Please design the piece that keeps a 6005 ball bearing (47 outside, 25 bore, 12 wide) in the end of a robot's forearm.

The bearing's outer ring slides into a 47 mm seat against a shoulder and ends flush with the forearm's face. That face belongs to an aluminium spigot 72 mm across, which plugs into the next housing's 72 bore, so nothing may be wider than that. The inner ring is 32 across and turns with the shaft. In front of the face, a gear's hub 36 across turns on the same axis.

Gear thrust presses the bearing onto its shoulder. What pulls it out is the weight of the shafts, 6 kg, when the forearm points down, and twice that when the arm brakes. It runs in grease. 100 a year.

Only the outer ring may be touched, and the pull is small: 2 x 6 x 9.81 = 120 N. A flat ring with four small screws holds that with ease. I laser-cut it from 3 mm S355 and blacken it, which adds almost no thickness.

The bore is 42. It laps the 47 mm outer ring by 2.5 all round, clears the turning inner ring by 5 and the gear's hub by 3. The outside is 68, so it stays 2 inside the spigot's edge and enters the next housing freely.

The screws can only go into the wall between the 47 seat and the 72 spigot. Its middle is at 59.5, so four 4.5 mm holes for M4 sit on a 59 circle. They leave 2.2 of steel to the rim, which is thin but carries next to nothing. Button heads keep the screws low in front of the gear.

CAD program (CadQuery, mm):

```python
"""Retainer. Clamps the outer ring of the tube shaft's front bearing."""

import cadquery as cq

CLEARANCE = {3: 3.4, 4: 4.5, 5: 5.5, 6: 6.6, 8: 9, 10: 11, 12: 13.5, 16: 17.5, 20: 22}
RETAINER, RETAINER_BOLTS = (68, 42, 3), (4, 4, 59)              # holds the tube shaft's front bearing

outside, inside, thick = RETAINER
size, count, circle = RETAINER_BOLTS
retainer = (
    cq.Workplane("XY")
    .circle(outside / 2)
    .circle(inside / 2)
    .polarArray(circle / 2, 180 / count, 360, count)
    .circle(CLEARANCE[size] / 2)
    .extrude(thick)
)

result = retainer
```
